Wanted: the end plate for a stiff coil spring in a fire nozzle. The spring sits in a cup-shaped baffle that slides forward along a fixed stem; this plate holds the spring's front end and stops the cup after exactly 10 mm.

Datum is the stem's shoulder, 16 mm across, forward positive. An M12 thread runs from +3 to +20 and takes a nut 17 mm high and 27 mm across flats. The spring is 59 mm outside, of 8 mm wire, and its front end must lie at 0. With the baffle shut, the cup has an inside ledge at -16; behind the ledge its bore is 61 mm, in front of it 68.6 mm, and its mouth is at +3.

The spring pushes 2 kN at full travel. A surge can add another 2 kN through the ledge. Wet and gritty; 200 a year.

Three faces matter here: the spring's seat at 0, the stop for the ledge at -6, and the nut's face. All can be turned on one axis, so I make a plain disc from 6061 bar and hard anodise it against grit.

The outside is 68 mm, which leaves 0.3 mm all round in the cup. A recess 61 mm across and 6 mm deep centres the 59 mm spring with 1 mm to spare. The rim round it reaches back to -6, so the ledge meets it after 10 mm.

The web under the nut is 5 mm thick, which makes 11 mm in all. Taking it as a ring that bends at the nut's edge, the spring's 2 kN gives about 70 MPa. With the surge on the rim it is about 175 MPa, below the alloy's yield of some 275.

The hole is 12.2 mm, so the disc drops over the thread and clamps against the stem's shoulder.

CAD program (CadQuery, mm):

```python
"""Spring disc. z runs forward from the rim's stop face, so the stem's shoulder, the brief's datum, is at z = 6."""

import cadquery as cq

SPRING_ROOM_D, SPRING_SEAT = 61, 6
DISC_D = 68
DISC_T = 11
DISC_OUTSIDE = [(DISC_D / 2 - 0.5, 0), (DISC_D / 2, 0.5), (DISC_D / 2, DISC_T - 1), (DISC_D / 2 - 1, DISC_T)]
DISC_BORE = 12.2
DISC_INSIDE = [(SPRING_ROOM_D / 2, 0), (SPRING_ROOM_D / 2, SPRING_SEAT), (DISC_BORE / 2, SPRING_SEAT), (DISC_BORE / 2, DISC_T)]

result = (
    cq.Workplane("XZ")
    .polyline([*DISC_OUTSIDE, *DISC_INSIDE[::-1]])
    .close()
    .revolve(360, (0, 0), (0, 1))
)
```
